This deck closes the top of the robot's drive bay and steadies the suspension. Measure from the robot's axis, x left and y rear, in mm.

Hexagon posts, 16 across flats, stand under and over it at (±122, ±122); their M6 studs pass through, and the upper robot's weight presses from post to post. Two suspension blocks touch it from below. Each has two 6 mm dowels, at (±107, ±15), which bring in about 75 N of level force in all when the wheels push hardest. The springs' lift stays in the blocks and their rods.

Two light base covers hang from M4 screws at radius 190, at ±20° and ±70° from the front and again from the rear. A cable bushing for a 30 mm hole sits at (142, 80). A 16 mm drain tube passes at (−95, 78). The covers leave a radius of 202. We build 200 robots a year.

The weight passes straight through the posts, so the deck is mostly a tie in its own plane. A 3 mm disc of 5052 aluminium does that. At 75 N over four dowels, each hole edge sees about 19 N on 6 × 3 mm, or 1 N/mm².

The disc has a radius of 200, which leaves 2 mm to the covers. Every feature is a plain round hole, so one laser cut finishes the part, with no tapping and no tool to pay for at 200 a year. The alloy can stay bare indoors.

The dowel holes are 6.2 mm: close enough to hold the blocks, loose enough for four pins to enter together. Post holes are 6.6 and cover holes 4.5. The cable hole is 30, for its snap bushing. The drain hole is 18, so the tube passes with 1 mm all round.

The part in build123d (millimetres):

```python
"""Mid deck."""

import math
from build123d import *

def polar(radius, degrees, centre=(0, 0)):
    """The place at that angle from the front, toward +x."""
    return centre[0] + radius * math.sin(math.radians(degrees)), centre[1] - radius * math.cos(math.radians(degrees))


def corners(dx, dy, centre=(0, 0)):
    return [(centre[0] + u * dx, centre[1] + v * dy) for u, v in ((-1, -1), (1, -1), (1, 1), (-1, 1))]


CLEAR = {3: 3.4, 4: 4.5, 5: 5.5, 6: 6.6}
SIDES = (1, -1)  # the robot's left is +x
LUG_ANGLES = (-70, -20, 20, 70)
LUG_R = 190
LUG_HOLES = [polar(LUG_R, turn + angle) for turn in (0, 180) for angle in LUG_ANGLES]
GUIDE_X = 107
DOWEL_Y = 15
PLATE_R = 200
SHEET_T = 3
COLUMNS = corners(122, 122)
CABLE_DUCT = (142, 80)
BUSHING_D = 30
DOWELS = [(side * GUIDE_X, y) for side in SIDES for y in (-DOWEL_Y, DOWEL_Y)]
DRAIN = (-95, 78)
DRAIN_D = 16


def sized(d, spots, centre=(0, 0)):
    """Holes of one diameter, as (x, y, d)."""
    return [(centre[0] + x, centre[1] + y, d) for x, y in spots]


def circles(spots):
    return [Face(Wire.make_circle(d / 2, Plane((x, y, 0)))) for x, y, d in spots]


def disc(radius):
    return circles([(0, 0, 2 * radius)])[0]


face = disc(PLATE_R)
thickness = SHEET_T
holes = [*sized(CLEAR[6], COLUMNS), *sized(6.2, DOWELS), *sized(CLEAR[4], LUG_HOLES), (*CABLE_DUCT, BUSHING_D), (*DRAIN, DRAIN_D + 2)]

with BuildPart() as p:
    with BuildSketch():
        add(face)
        if holes:
            add(circles(holes), mode=Mode.SUBTRACT)
    extrude(amount=thickness)

result = p.part
```
